Grilling utensils hang on a round bar, and this piece joins that bar to a robot's tool face. The face follows ISO 9409-1-31.5: 40 mm across, a 20 mm H7 recess clear to 6 mm deep, M5 threads at 45° steps on a 31.5 mm circle, and in place of one of them a 5 mm H7 pin hole. The bar is 30 mm in diameter, with an M12 thread 25 mm deep in its end. Up to 6 kg hangs 100 mm in front of the tool face; when the wrist jerks, that bends the joint with 19 N m. Fat, steam and cleaning agents reach it. The bar must come off without disturbing the alignment. Make 2000 a year.

Alignment and bar are kept apart: the flange stays on the robot, and only the bar unscrews. A 4 mm pilot centres the flange in the recess, a pin in a reamed hole sets its angle, and four M5 screws hold it.

The 30 mm bar would cover those screw heads, which are 5 mm high. So a stem 8 mm long lifts it clear of them, and its 18 mm diameter leaves room for the heads beside it.

The M12 stud is 22 mm long, with a relief at its root so that the bar seats on the stem's face. Bending at that face is about 17 N m, so the joint, a ring of 17 mm outside (the stem's edge has a 0.5 mm chamfer) and 12 mm inside, stays closed with 8 × 17 × 0.017 / (0.017² + 0.012²) = 5.3 kN of preload, which an M12 thread gives easily.

Stainless 303 turns and threads well and needs no coating.

CAD program (OpenSCAD, mm):

```openscad
// Tool adapter.

$fn = 96;

LEAD = 0.5;
PITCH = 1.75;  // M12
CLEAR = 5.5;  // M5
FIT = 0.02;  // what comes off a pilot
TIGHT = 0.02;
TOOL_D = 40;
TOOL_PCD = 31.5;
TOOL_RECESS = 20;
TOOL_PIN = 5;
ADAPTER_T = 5;
ADAPTER_PILOT = 4;
STEM_D = 18;
STEM_LONG = 8;
ROD_SCREW = 12;
ROD_THREAD = 22;
ROD_START = ADAPTER_T + STEM_LONG;
eps = 0.01;

// What drills take out of the flange.
module drilled(d, pcd, count, start = 0)
    for (k = [0 : count - 1])
        rotate([0, 0, start + 360 * k / count])
            translate([pcd / 2, 0, -eps])
                cylinder(d = d, h = ADAPTER_T + 2 * eps);

// The half section of a threaded end toward +z, behind its relief.
// Threads are plain, at the major diameter.
function stud(d, start, long, pitch) =
    let (root = d / 2 - 0.75 * pitch, relief = 2.5 * pitch)
    [
        [root, start],
        [root, start + relief],
        [d / 2, start + relief],
        [d / 2, start + long - 0.75 * pitch],
        [root, start + long],
        [0, start + long]
    ];

// The half section of the turned piece; its outer edges are chamfered.
module adapter_section() {
    pilot = TOOL_RECESS / 2 - FIT;
    flange = TOOL_D / 2;
    stem = STEM_D / 2;
    polygon(concat(
        [
            [0, -ADAPTER_PILOT],
            [pilot - LEAD, -ADAPTER_PILOT],
            [pilot, -ADAPTER_PILOT + LEAD],
            [pilot, 0],
            [flange - LEAD, 0],
            [flange, LEAD],
            [flange, ADAPTER_T - LEAD],
            [flange - LEAD, ADAPTER_T],
            [stem, ADAPTER_T],
            [stem, ROD_START - LEAD],
            [stem - LEAD, ROD_START]
        ],
        stud(ROD_SCREW, ROD_START, ROD_THREAD, PITCH)
    ));
}

module adapter()
    difference() {
        rotate_extrude() adapter_section();
        drilled(CLEAR, TOOL_PCD, 4, 45);  // screws
        drilled(TOOL_PIN - TIGHT, TOOL_PCD, 1);  // pin
    }

adapter();
```
